- Lower housing of a floor robot's side-brush drive: it holds the gears and guides the output shaft down through the belly.
- Datum: the brush axis, and the top of two chassis posts at (6.5, ±16) mm, drilled for 2.5 mm screws; z is up. The motor axis is at (13, 0).
- Belly: inner face at z -15.1, with a 28.2 mm hole on the brush axis.
- Output shaft: 8.0 mm, with a 10.4 mm shoulder at -12.7. Its 20.7 mm gear lies at -10.9 to -7.4.
- Idler on the motor axis: 20.7 mm gear at -6.7 to -3.8, pinion down to -10.8. It turns on a fixed 2 mm pin that reaches from -13.8 to -3.8.
- A third 20.7 mm gear on the brush axis ends at -0.3. A lid closes the housing at +2.2. A 2 mm pin fixed in the lid carries this gear and reaches down to -11.0, into a 2.1 mm hole in the output shaft, whose top it steadies.
- Output: 151 rpm, 0.13 N m when jammed.
- Dust, hair and damp from below.
- 100,000 a year.

The shaft turns slowly, so the housing can be its own bearing. Acetal slides dry and moulds accurately, which saves a bush.

Two overlapping round lobes, 12.1 and 11.3 mm in radius, follow the gears with 1.6 mm walls. A 2.2 mm flange rests on the posts, and its two ears take the screws.

The shaft's boss is 4.3 mm long. Its bore tapers from 8.3 to 8.2 mm, so it leaves the mould and gives the shaft 0.2 to 0.3 mm of play. The boss's top carries the shoulder.

Round the boss a skirt 26.6 mm across dips into the belly's hole and leaves a 0.8 mm gap. That stops crumbs and coarse grit, but dust, hair and damp can pass it; they rise into the robot's body beside the housing, not into the gears. So the gap must be closed: a strip of soft closed-cell foam, 1.2 mm thick and 2 mm wide, goes round the wall of the belly's hole, and the skirt squeezes it to 0.8 mm. Fine dust and damp can also creep up the shaft's bore, which leaves 0.1 to 0.15 mm a side, and that way does lead to the gears; a ring of grease under the shoulder must hold them back.

The idler's pin presses into a 1.95 mm hole in a raised boss. The hole is blind, with 1 mm left below it, so no damp comes in along the pin. The same boss stops the idler from sinking.

The part in CadQuery (millimetres):

```python
"""Brush case. Here z counts from the floor under the robot; the top of the posts, the brief's z = 0, is at 34.8."""

import math
import cadquery as cq

WALL = 2.2
RIB = 1.6
DRAFT = 1
DEEP_DRAFT = 0.6
CLEAR_D = 2.8
LEDGE_Z = 17.5
PINION = 12
BRUSH_MODULE = 0.5
BRUSH_TEETH = 40
BRUSH_SPAN = BRUSH_MODULE * (PINION + BRUSH_TEETH) / 2
BRUSH_CASE_Z, BRUSH_LID_Z, BRUSH_EARS = 20, 37, ((6.5, 16), (6.5, -16))
BRUSH_GEAR_Z, BRUSH_GEAR_W, BRUSH_PINION_W = (34.5, 31), 2.9, 4.1
KNURL_SEAT_D = 1.95


def post(place, d, root, tip, draft=DRAFT):
    """Round boss or cored hole, d across at the root; it narrows by its draft on the way to the tip."""
    height = abs(tip - root)
    tip_radius = d / 2 - height * math.tan(math.radians(draft))
    way = cq.Vector(0, 0, math.copysign(1, tip - root))
    cone = cq.Solid.makeCone(d / 2, tip_radius, height, cq.Vector(*place, root), way)
    return cq.Workplane(obj=cone)


def holes(places, d, start, end):
    return cq.Workplane("XY", origin=(0, 0, start)).pushPoints(places).circle(d / 2).extrude(end - start)


BRUSH_MOTOR_AT = (BRUSH_SPAN, 0)
BLIND = 1  # left under the end of a pin


def brush_outline(root, tip, wall=0):
    gear = post((0, 0), 2 * (12.1 + wall), root, tip)
    motor = post(BRUSH_MOTOR_AT, 2 * (11.3 + wall), root, tip)
    return gear.union(motor)


def brush_flange():
    root = BRUSH_LID_Z - WALL
    ears = (
        cq.Workplane("XY", origin=(BRUSH_SPAN / 2, 0, root))
        .box(6, 2 * BRUSH_EARS[0][1] + 6, WALL, centered=(True, True, False))
        .edges("|Z")
        .fillet(2.9)
    )
    gear = holes([(0, 0)], 2 * (12.1 + RIB), root, BRUSH_LID_Z)
    motor = holes([BRUSH_MOTOR_AT], 2 * (11.3 + RIB), root, BRUSH_LID_Z)
    return gear.union(motor).union(ears)


floor, seat = BRUSH_CASE_Z + RIB, BRUSH_GEAR_Z[1] - BRUSH_GEAR_W - BRUSH_PINION_W - 0.15

# fills the hole in the belly
belly_ring = post((0, 0), 2 * 13.3, BRUSH_CASE_Z, LEDGE_Z + 0.5).cut(
    post((0, 0), 2 * 11.8, BRUSH_CASE_Z, LEDGE_Z + 0.5, -DRAFT)
)

case = (
    brush_outline(BRUSH_LID_Z - WALL, BRUSH_CASE_Z, RIB)
    .union(brush_flange())
    .cut(brush_outline(BRUSH_LID_Z, floor))
    .union(belly_ring)
    .union(post((0, 0), 11.6, floor + 0.4, LEDGE_Z + 0.2))
    .cut(post((0, 0), 8.3, LEDGE_Z, floor + 1, DEEP_DRAFT))
    .union(post(BRUSH_MOTOR_AT, 4.6, floor - 0.5, seat))
    .cut(holes([BRUSH_MOTOR_AT], KNURL_SEAT_D, BRUSH_CASE_Z + BLIND, seat))
    .cut(holes(BRUSH_EARS, CLEAR_D, BRUSH_LID_Z - WALL, BRUSH_LID_Z))
)

result = case
```
